This is the upright wall round the base of a bench sampler, 150 a year. The deck, 1.5 mm steel, is welded on top with its underside 148.5 mm above the wall's lower edge. The deck has a 120 mm radius nose about the carousel axis and straight sides back to x -350, where a separate panel closes the base.

Positions are x from that axis and height above the lower edge.
- Near side: 80 mm fan at (-160, 75), M4 on a 71.5 mm square; 16 mm snap-in plugs at (-242, 37) and (-242, 113).
- Far side: a cover held by M4 screws at x -254, -154 and -54, heights 21 and 139. A board 160 × 100 mm and a supply 129 × 97 × 30 mm must come out behind it. M4 earth studs at (-318, 52) and (-318, 70).
- Nose: 16 mm stop button, 45° toward the far side, height 75.

Hands touch the edges. Our tumbler takes 300 mm at most.

One strip makes the whole wall: two straight sides and a rolled nose, 2 × 350 + π × 119.25 = 1,075 mm long when flat. It is 1.5 mm DC01 steel, which rolls easily and welds to the steel deck. All holes are laser-cut before rolling.

The service opening is 276 × 102 mm with 20 mm corners. Board and supply lie flat and pass through it one at a time, with room for a hand. It leaves 17.5 mm of wall above and 29 mm below, and the cover's nuts are pressed in 8 mm from its edge.

The fan gets a 70 mm hole and four 4.5 mm screw holes. The button's hole is 16.2 mm.

The strip is far too long for the tumbler, so its ends, lower edge and service opening are broken by 0.3 mm with abrasive brushes before the powder coat.

The part in OpenSCAD (millimetres):

```openscad
// Base wall.

$fn = 192;
eps = 0.01;

function both(value) = [-value, value];

CLEAR_4 = 4.5;
CLINCH_4 = 5.4;  // self-clinching nut: hole
edge_break = 0.3;  // on the cut edges of covers, base wall and deck that a hand meets
skin = 1.5;  // steel covers
foot_h = 5;
base_r = 120;
base_rear = -350;
deck_z = 155;
wall_top = deck_z - skin;
wall_in = base_r - skin;
wall_h = wall_top - foot_h;
fan_x = -160;
fan_z = 80;
fan_pitch = 71.5;
fan_hole = 70;
plug_x = -242;
plug_pitch = 76;
plug_hole = 16;
hatch_x = -154;
hatch_z = 85;
hatch_l = 276;
hatch_h = 102;
hatch_r = 20;
stop_angle = 45;
stop_z = 80;
stop_d = 16;
stop_hole = stop_d + 0.2;
stud_d = 4;
wall_studs = [[-318, 75], [-318, 57]];  // x, z: wall, to cover

// The filled outline, its bottom and rear edges broken.
module base_body() {
    r = base_r - edge_break;
    hull() {
        cylinder(h = edge_break, r1 = r, r2 = base_r);
        translate([0, 0, edge_break])
            cylinder(h = wall_h - edge_break, r = base_r);
        translate([base_rear, -r, 0])
            cube([-base_rear, 2 * r, wall_h]);
        translate([base_rear + edge_break, -base_r, edge_break])
            cube([-base_rear - edge_break, 2 * base_r, wall_h - edge_break]);
    }
}

// The room inside the wall, flared at the bottom and at the rear.
module base_cavity() {
    wide = wall_in + edge_break + eps;
    narrow = wall_in - eps;
    translate([0, 0, -eps])
        linear_extrude(wall_h + 2 * eps) {
            circle(wall_in);
            translate([base_rear - 1, -wall_in])
                square([1 - base_rear, 2 * wall_in]);
            polygon([
                [base_rear - eps, -wide],
                [base_rear + edge_break + eps, -narrow],
                [base_rear + edge_break + eps, narrow],
                [base_rear - eps, wide]
            ]);
        }
    hull()
        for (x = [base_rear - 1, 0])
            translate([x, 0, -eps])
                cylinder(h = edge_break + 2 * eps, r1 = wide, r2 = narrow);
}

module drill(d) {
    translate([0, 0, -eps])
        cylinder(h = skin + 2 * eps, d = d);
}

module near_wall_holes() {
    translate([fan_x, fan_z - foot_h, 0]) {
        drill(fan_hole);
        for (x = both(fan_pitch / 2), y = both(fan_pitch / 2))
            translate([x, y, 0])
                drill(CLEAR_4);
    }
    for (dz = both(plug_pitch / 2))
        translate([plug_x, fan_z + dz - foot_h, 0])
            drill(plug_hole);
}

// A rounded rectangle of the hatch's size, its corner radius going from r1 to r2.
module hatch_block(h, r1, r2) {
    hull()
        for (x = both(hatch_l / 2 - hatch_r), y = both(hatch_h / 2 - hatch_r))
            translate([x, y, 0])
                cylinder(h = h, r1 = r1, r2 = r2);
}

module hatch_opening() {
    wide = hatch_r + edge_break + eps;
    narrow = hatch_r - eps;
    flare_h = edge_break + 2 * eps;
    translate([0, 0, -eps]) {
        hatch_block(skin + 2 * eps, hatch_r, hatch_r);
        hatch_block(flare_h, wide, narrow);
    }
    translate([0, 0, skin - edge_break - eps])
        hatch_block(flare_h, narrow, wide);
}

module far_wall_holes() {
    translate([0, -foot_h, 0]) {
        translate([hatch_x, hatch_z, 0]) {
            hatch_opening();
            for (x = [-100, 0, 100], dz = both(hatch_h / 2 + 8))
                translate([x, dz, 0])
                    drill(CLINCH_4);
        }
        for (at = wall_studs)
            translate([at[0], at[1], 0])
                drill(stud_d);
    }
}

difference() {
    base_body();
    base_cavity();
    translate([0, -wall_in, 0])
        rotate([90, 0, 0])
            near_wall_holes();
    translate([0, base_r, 0])
        rotate([90, 0, 0])
            far_wall_holes();
    // On the stop button's axis
    rotate([0, 0, stop_angle])
        translate([base_r - 2 * skin, 0, stop_z - foot_h])
            rotate([0, 90, 0])
                cylinder(h = 2 * skin + eps, d = stop_hole);
}
```
